A dropped sensor ball has a rigid nylon core under a soft skin. Screws hold the core together, and this part carries each screw's force past the skin.

Datum: the top of the core's leg, plus toward the screw head.
- The leg's top is at least 10.4 mm across, with a 4 mm hole. It is the floor of a pocket 11.2 mm wide.
- The screw is an M3 x 16 cap screw with a 5.5 mm head. Its thread begins 5.5 mm below the datum and needs at least 6 mm of engagement.
- The skin is 1.6 mm thick and lies from +1.4 to +3.0 mm, with a 5.3 mm hole. Above it is a 7.4 mm bore. The skin must be held and sealed here, and must not be clamped by the screw.
- Landing pull: 930 N per screw, for a few milliseconds.
- The nylon bears 48 MPa at such peaks.
- Yearly need: 1200.

If the screw clamped the skin, the joint would creep loose. A solid metal bush therefore stands on the leg, and the skin only sits in a groove round it. It is turned from 7075-T6 bar.

The 10 mm flange spreads 930 N over 66 mm² of nylon round the 4 mm hole: 14 MPa. It is 1.4 mm thick, which puts the groove at the skin's height. The groove is 1.6 mm wide and 5.6 mm across, so the 5.3 mm hole stretches by 0.3 mm and seals.

A 6.8 mm head keeps the skin on and clears the 7.4 mm bore by 0.3 mm a side. Its 0.5 mm chamfer helps it through the skin, and leaves a 5.8 mm face for the screw's head.

With a 3.4 mm bore the neck keeps a 1.1 mm wall: 930 N on 15.5 mm² is 60 MPa. At 4 mm long the bush leaves the screw 16 - 4 - 5.5 = 6.5 mm of thread.

CAD program (CadQuery, mm):

```python
"""Screw bush. Stands on a crown's leg at z = 0, and takes a shell screw's head. The skin grips in its groove, and carries none of the screw's force."""

import cadquery as cq

LEAD_IN = 0.5
POD_WALL = 1.6
BUSH_L, BUSH_FLANGE_D, BUSH_FLANGE_T, BUSH_GROOVE_D, BUSH_HEAD_D = 4, 10, 1.4, 5.6, 6.8
M3_CLEAR = 3.4

result = (
    cq.Workplane("XY")
    .circle(BUSH_FLANGE_D / 2).extrude(BUSH_FLANGE_T)
    .faces(">Z").workplane()
    .circle(BUSH_GROOVE_D / 2).extrude(POD_WALL)
    .faces(">Z").workplane()
    .circle(BUSH_HEAD_D / 2).extrude(BUSH_L - BUSH_FLANGE_T - POD_WALL)
    .faces(">Z").edges().chamfer(LEAD_IN)
    .faces(">Z").workplane()
    .hole(M3_CLEAR)
)
```
